A child builds each wheel of a toy robot from a ring, a backing disc and this visible, see-through teal centre. z runs outward along the axle from the middle of the ring.

- Ring: comes in four arcs. Each has a radial slot, 2.5 mm wide, from radius 29.8 mm out to a 3.2 mm hole at radius 34.4 mm. The slots are 90° apart, open at z −4.2 and reach z 2.8.
- Backing disc: flat face at z −1.3, radius 19.2 mm, 1.2 mm thick. It has eight slots at radius 13.4 mm, 16° to each side of the four diagonals, 4.4 mm wide and 4.8 mm long along the radius. On the diagonals its edge has four notches, 2.2 mm wide and in to radius 16 mm, which this part repeats.
- Nothing may stand beyond the ring's face at z 4.2.
- Loads: 16 N of weight, 0.12 N m of torque.
- Goes together by hand; 400,000 a year.

See-through and springy enough for split pegs means polycarbonate, moulded in one piece and fed in the middle of the cap.

Four blade spokes, 2.2 mm thick and 7 mm deep outside the disc, end in round beads of 3.22 mm that key into the ring's holes. If two level spokes carried the whole 16 N, each would see 8 × 15.2 = 122 N mm at the disc's edge. There the blade is only 4.1 mm deep, since its lower part starts 0.3 mm clear of the disc. That makes 122 / (4.1 × 2.2² / 6), or about 37 MPa, against some 60 MPa at which polycarbonate yields. Sharp corners where the blades leave the rim would more than double the 37 MPa, past the yield, and polycarbonate cracks from such corners. They therefore have a radius of 0.5 mm, which leaves a peak of about 1.5 × 37 = 56 MPa. The torque adds 120 / (4 × 34.4) × 15.2 = 13 N mm to each spoke, which would bring the peak to 1.5 × (122 + 13) / 3.3 = 61 MPa, just past the yield. But the upright spokes, loaded lengthwise, are far stiffer than the level ones: if they take only half the weight, the peak is 1.5 × (122 / 2 + 13) / 3.3 = 34 MPa. The blade's lower part starts with a round end, so that its step runs along the stressed sides and not across them.

Eight pegs must enter at once, although mouldings shrink differently. The disc's slots leave room along the radius, so the pegs, 4.46 mm across, grip only sideways. Each is split by a 1.2 mm slit along the radius, so its legs spring sideways, across the slit. They have no beads, which the mould would tear.

The centre is a 1.2 mm plate with a raised rim and a hollow cap, 24.6 mm across, stiffened by a cross underneath.

The model, in CadQuery:

```python
"""Hub."""

import math
import cadquery as cq

WALL = 1.2
CORE_DRAFT = 0.6  # posts, ribs and bores
LEAD_IN = 0.3
GRIP = 0.02  # of plain pegs that are shut in, or several to a piece
LAP_GRIP = 0.06
PEG_LAND = 1.8
TIP_DRAFT = 1.5
SOCKET = 4.4  # width of the disc's slots
RING_HALF = 4.2
BEAD_R = 34.4
BEAD = 3.2
SPOKE = 2.2
SPOKE_OUT = 2.8
SPOKE_BLEND = 0.5  # in the corners where the spokes leave the rim
HUB_R, HUB_Z, HUB_RIM, CAP_R, CAP_TOP = 19.2, -1.3, 1.0, 12.3, SPOKE_OUT
NOTCH, NOTCH_R = 2.2, 16
HUB_PEG_R = 13.4
HUB_PEG_SPREAD = 16
HUB_PEG_LONG = 4.5
HUB_PEG_SPLIT = 1.2  # plain split pegs, without a bead that the mould would tear


def tan(degrees):
    return math.tan(math.radians(degrees))


def polar(r, degrees, about=(0, 0)):
    return about[0] + r * math.cos(math.radians(degrees)), about[1] + r * math.sin(math.radians(degrees))


def turn_z(body, degrees):
    return body.rotate((0, 0, 0), (0, 0, 1), degrees)


def peg(at, d, length, way=1):
    """A round peg with a lead-in."""
    tip = d / 2 - (length - LEAD_IN - PEG_LAND) * tan(TIP_DRAFT)
    return (
        cq.Workplane("XZ", origin=at)
        .polyline([(0, 0), (d / 2, 0), (d / 2, way * PEG_LAND), (tip, way * (length - LEAD_IN)),
                   (tip - LEAD_IN, way * length), (0, way * length)])
        .close()
        .revolve(360, (0, 0), (0, 1))
    )


top, rim = HUB_Z + WALL, HUB_R - WALL
hub = (
    cq.Workplane("XZ")
    .polyline([(0, CAP_TOP), (CAP_R - 0.2, CAP_TOP), (CAP_R, top), (rim, top), (rim + 0.1, top + HUB_RIM), (HUB_R - 0.1, top + HUB_RIM), (HUB_R, HUB_Z),
               (CAP_R - WALL, HUB_Z), (CAP_R - WALL - 0.1, CAP_TOP - WALL), (0, CAP_TOP - WALL)])
    .close()
    .revolve(360, (0, 0), (0, 1))
    .faces(">Z").edges().fillet(0.6)
)

notch = cq.Workplane("XY").box(6, NOTCH, 12).translate((NOTCH_R + 3, 0, 0))
for k in range(4):
    hub = hub.cut(turn_z(notch, 45 + 90 * k))

spoke = (
    cq.Workplane("XY", origin=((BEAD_R + CAP_R - 0.8) / 2, 0, HUB_Z))
    .rect(BEAD_R - CAP_R + 0.8, SPOKE)
    .extrude(SPOKE_OUT - HUB_Z, taper=CORE_DRAFT)
)
# The lower part's round end keeps its step from crossing the stressed sides
lower = (
    cq.Workplane("XY", origin=((BEAD_R + HUB_R + 0.3) / 2, 0, HUB_Z))
    .placeSketch(cq.Sketch().rect(BEAD_R - HUB_R - 0.3, SPOKE).vertices().fillet(SPOKE / 2 - 0.1))
    .extrude(-RING_HALF - HUB_Z, taper=CORE_DRAFT)
)
for k in range(4):
    hub = hub.union(turn_z(spoke, 90 * k))
    left, right = [
        cq.selectors.NearestToPointSelector((*polar(HUB_R, 90 * k, polar(way * SPOKE / 2, 90 * k + 90)), top))
        for way in (-1, 1)
    ]
    hub = hub.edges(left + right).fillet(SPOKE_BLEND)
    hub = hub.union(turn_z(lower, 90 * k))
    hub = hub.union(peg((*polar(BEAD_R, 90 * k), -RING_HALF), BEAD + GRIP, RING_HALF + SPOKE_OUT))

for turn in (45, 135):  # a cross stiffens the cap
    rib = cq.Workplane("XY", origin=(0, 0, CAP_TOP - WALL)).rect(2 * CAP_R - 2, 0.9).extrude(-1.2)
    hub = hub.union(turn_z(rib, turn))

split = (
    cq.Workplane("XY", origin=(HUB_PEG_R, 0, HUB_Z))
    .rect(SOCKET + 0.6, HUB_PEG_SPLIT)
    .extrude(-HUB_PEG_LONG, taper=-CORE_DRAFT)
)
hub_peg = peg((HUB_PEG_R, 0, HUB_Z), SOCKET + LAP_GRIP, HUB_PEG_LONG, way=-1).cut(split)
for k in range(4):
    for way in (-1, 1):
        hub = hub.union(turn_z(hub_peg, 45 + 90 * k + way * HUB_PEG_SPREAD))

result = hub
```
